Background: a cleaning robot drives onto its dock, and two sprung leaves press up against two pads on its underside to charge it. Design the pad.

- Floor of the robot: plastic, 3 mm thick, flat. For each pad it has two slots, 4.2 mm wide across the robot and 1.6 mm along it, with their centres 19 mm apart fore and aft.
- Leaf: 10 mm wide, presses with 1.2 N and slides along the pad fore and aft. It may arrive 1.5 mm off to either side and must still bear over its full width.
- Current 0.6 A at 19 V; a lead is soldered on inside the robot.
- The pad passes close over dusty floors and may scrape on a sill, so it should stand out as little as possible.
- Yearly need: 100,000.

The pad is a wearing surface, a conductor and its own fastener, so one stamping in 0.4 mm mild steel does it all. Nickel plating keeps the contact face from rusting and takes solder.

The plate is 17.4 x 14 mm with corners of radius 1. Its width leaves 2 mm beside a centred 10 mm leaf, more than the 1.5 mm it may be off. It lies flat on the underside and stands out by its own thickness only.

A tab 4 mm wide at each end passes through a slot and is folded inward over the 3 mm floor, which clamps the pad without screws. The bends start 0.5 mm outside the plate's edge, so bending doesn't distort the contact face, and their inside radius equals the sheet's thickness. The lead is soldered to one folded tab. That tab's section of 1.6 mm² carries 0.6 A with ease.

The part in CadQuery (millimetres):

```python
"""Charging pad."""

import cadquery as cq

WALL = 3
PAD_L = 20
PAD_W = 14
PAD_T = 0.4
PAD_TAB = 4

PAD_BEND, PAD_FOLD = 0.4, 3


def make_charging_pad():
    """A plate whose two tabs pass through the floor and are folded over it; a lead is soldered to one."""
    outside = PAD_BEND + PAD_T
    middle = (0, 0, WALL / 2)
    inside = (
        cq.Workplane("XY", origin=middle)
        .box(PAD_L - 2 * PAD_T, PAD_TAB, WALL)
        .edges("|Y")
        .fillet(PAD_BEND)
    )
    gap = (
        cq.Workplane("XY", origin=(0, 0, WALL))
        .rect(PAD_L - 2 * (outside + PAD_FOLD), PAD_W)
        .extrude(WALL)
    )
    plate = (
        cq.Workplane("XY", origin=(0, 0, -PAD_T))
        .rect(PAD_L - 2 * outside - 1, PAD_W)
        .extrude(PAD_T)
        .edges("|Z")
        .fillet(1)
    )
    return (
        cq.Workplane("XY", origin=middle)
        .box(PAD_L, PAD_TAB, WALL + 2 * PAD_T)
        .edges("|Y")
        .fillet(outside)
        .cut(inside)
        .cut(gap)
        .union(plate)
    )


result = make_charging_pad()
```
